- One of two side plates that carry a robot's elbow axle at the end of the upper arm.
- Datum: elbow axis; x toward the hand, z outward from the plate's inner face.
- Bearing: 8 x 19 x 6 mm, put in from the inner face. The axle's 4 mm end passes outward to an encoder.
- Encoder: on the outer face, two M2 screws at x = -13, y = ±3.5.
- Upper arm: a flat tongue from x = -72 to -38, with 4 mm dowels at x = -67 and -42, and M3 threads at x = -58, y = 0 and x = -50, y = ±4.5.
- The forearm, a 40 mm tube from 23 mm beyond the axis, bends 130° and passes close beside the plate.
- Load in the plate's plane: 350 N from the elbow's drive and 190 N from arm twist.
- Four a year.

Dowels take the shear and countersunk M3 screws only clamp, so the plate can come off and return to the same place.

The folded forearm limits the width. At 130° its tube comes to about 13 mm from the centre line, so the plate is 24 mm wide at the joint and narrows to 20 mm.

A thickness of 7 mm gives the bearing its full 6 mm seat and a 1 mm lip. The lip's 17 mm opening touches the outer ring only. Between tongue and bearing a pocket 14 mm wide and 5 mm deep saves weight. With both loads taken straight across, the section there sees 540 N × 38 mm / 450 mm³ = 46 MPa, little for 7075.

It is milled from both faces. The encoder's holes are in every plate, so left and right are one piece.

The part in FreeCAD (millimetres):

```python
"""Elbow cheek. Origin on the elbow, in the cheek's inner face."""

from math import acos, atan2, cos, degrees, dist, hypot, radians, sin
import FreeCAD as App
import Part
from FreeCAD import Vector

UPPER_ARM = 320
CLEAR = {1.6: 1.8, 2: 2.2, 3: 3.4, 4: 4.5, 5: 5.5, 8: 9}  # clearance holes
SUNK_HEAD = {1.6: 3, 2: 4.5, 3: 6.7, 4: 9}  # countersunk heads, ISO 7046 and ISO 10642
SLIDE = 0.02
SEAT = 0.01
FORK_IN, FORK_OUT = 18.5, 25.5
BEARINGS = {  # bore, inner ring, outside, width
    "698": (8, 11.5, 19, 6), "684": (4, 5.6, 9, 4), "686": (6, 8.2, 13, 5), "6804": (20, 23.8, 32, 7), "6900": (10, 13.8, 22, 6), "6000": (10, 15.1, 26, 8)}
ENCODER_SCREWS = ((13, -3.5), (13, 3.5))
PLATE_DOWEL = 4
CHEEK_HALF, CHEEK_START = 12, 248
CHEEK_SCREWS, CHEEK_DOWELS, TONGUE_END = ((262, 0), (270, -4.5), (270, 4.5)), ((253, 0), (278, 0)), 282


def polar(radius, angle, about=(0, 0)):
    return about[0] + radius * cos(radians(angle)), about[1] + radius * sin(radians(angle))


def swung(at, angle):
    return polar(hypot(*at), heading((0, 0), at) + angle)


def heading(a, b):
    return degrees(atan2(b[1] - a[1], b[0] - a[0]))


def tangents(circles):
    """For each circle (u, v, radius) of a closed band, the angles at which the band meets and leaves it."""
    leaves = [heading(a, b) - degrees(acos((a[2] - b[2]) / dist(a[:2], b[:2]))) for a, b in zip(circles, circles[1:] + circles[:1])]
    meets = leaves[-1:] + leaves[:-1]
    return [(a, a + (b - a) % 360) for a, b in zip(meets, leaves)]


def lobe(*circles):
    """What a taut band encloses, anticlockwise round circles (u, v, radius)."""
    arcs = [[Vector(*polar(r, t, (u, v)), 0) for t in (a, (a + b) / 2, b)] for (u, v, r), (a, b) in zip(circles, tangents(circles))]
    edges = []
    for arc, following in zip(arcs, arcs[1:] + arcs[:1]):
        edges.append(Part.Arc(*arc).toShape())
        edges.append(Part.LineSegment(arc[2], following[0]).toShape())
    return Part.Face(Part.Wire(edges))


def hole(spots, diameter, mouth, floor, sink=0):
    """Holes from a mouth to a floor; sink is the diameter of a 90 degree lead-in or countersink."""
    way = Vector(0, 0, 1 if floor > mouth else -1)
    tools = []
    for x, y in spots:
        base = Vector(x, y, mouth)
        tools.append(Part.makeCylinder(diameter / 2, abs(floor - mouth), base, way))
        if sink:
            tools.append(Part.makeCone(sink / 2, diameter / 2, (sink - diameter) / 2, base, way))
    return tools


def sunk_hole(spots, thread, mouth, floor):
    return hole(spots, CLEAR[thread], mouth, floor, SUNK_HEAD[thread])


def bearing_seat(spot, size, inner, outer):
    """An N7 seat that opens to the inner face, with a lip that touches the outer ring only."""
    _, _, outside, width = BEARINGS[size]
    seat = hole([spot], outside - SEAT, inner, inner + (width if outer > inner else -width), outside + 0.6)
    return seat + hole([spot], outside - (2 if outside > 10 else 1.4), inner, outer)


start, thick = CHEEK_START - UPPER_ARM, FORK_OUT - FORK_IN
part = lobe((start + 4, 4 - CHEEK_HALF + 2, 4), (0, 0, CHEEK_HALF), (start + 4, CHEEK_HALF - 6, 4)).extrude(Vector(0, 0, thick))

cuts = bearing_seat((0, 0), "698", 0, thick)
cuts.append(lobe((TONGUE_END - UPPER_ARM + 7, 0, 7), (-24, 0, 7)).extrude(Vector(0, 0, thick - 2)))  # lightening
cuts += hole([(x - UPPER_ARM, y) for x, y in CHEEK_DOWELS], PLATE_DOWEL + SLIDE, 0, thick, PLATE_DOWEL + 0.6)
cuts += sunk_hole([(x - UPPER_ARM, y) for x, y in CHEEK_SCREWS], 3, thick, 0)
cuts += hole([swung(p, 180) for p in ENCODER_SCREWS], 2, thick, 0)

for tool in cuts:
    part = part.cut(tool)

result = part.removeSplitter()
Part.show(result)
```
